- Two of these limit a steering crank's swing on a patrol robot, one on each side. They also hold a lower plate, which carries the crank's bearing, at its distance from the upper plate.
- The plates' facing sides are 46 mm apart. Each has a 9 mm hole on the stop's axis.
- That axis is 46 mm from the crank's, 70 degrees from the crank's arm when it points straight ahead.
- The arm's flank passes 16 mm from the crank's axis and spreads 6.4 degrees from the arm's middle line.
- It must meet the stop at about 33 degrees of turn.
- The arm is 20 mm thick, its middle 12.3 mm above the lower plate.
- The servo can push with 50 N m.
- Open to spray; 120 a year.

The outside diameter sets the angle: at 15 mm the flank touches at 32.9 degrees, and each millimetre more or less would shift that by about 0.7 degrees. Bright-drawn bar of 15 mm is at most 0.11 mm under size, which is 0.08 degrees, so the outside stays as drawn.

Contact is 39.5 mm along the flank from the crank's axis, so 50 N m pushes with 1.27 kN. The lower plate hangs on the two sleeves alone, so it isn't counted as a support. Taken as a beam held only at the upper plate, 33.7 mm above the arm's middle, the sleeve sees at most 42.6 N m, which bends it with 143 MPa. Only the clamp of its M8 screw holds it to that plate, so the screw must be of class 8.8 and tightened to 25 N m. It then presses with about 17 kN, or 142 MPa, which just keeps the joint from opening, and the sleeve's pressed side sees about 285 MPa. That is low enough for drawn free-cutting steel, which yields at about 400 MPa.

A sleeve does both jobs at once. Its 46 mm length spaces the plates, and an M8 screw through its 8.5 mm bore clamps all three together. The bore is closer than the plates' holes, so the sleeve can shift less on its screw. Chamfers of 0.3 mm let the ends seat flat.

CAD program (FreeCAD, mm):

```python
"""Crank stop."""

import FreeCAD as App
import Part
from FreeCAD import Vector

STOP_D = 15
STOP_L = 46


def half_section(*points):
    """The section of a round piece through (diameter, z) or (diameter, z, chamfer), to be revolved about z."""
    at, outline = [Vector(p[0] / 2, 0, p[1]) for p in points], []
    for k, point in enumerate(points):
        beside = (at[k - 1], at[(k + 1) % len(at)])
        outline += [at[k] + (other - at[k]).normalize() * point[2] for other in beside] if len(point) > 2 else [at[k]]
    return Part.Face(Part.makePolygon(outline + outline[:1]))


def sleeve(bore, outside, length, edge=0.3, z=0.0):
    return half_section((bore, z, edge), (outside, z, edge), (outside, z + length, edge), (bore, z + length, edge))


bore = 8.5
outside = STOP_D
length = STOP_L

result = sleeve(bore, outside, length).revolve(Vector(0, 0, 0), Vector(0, 0, 1), 360)
Part.show(result)
```
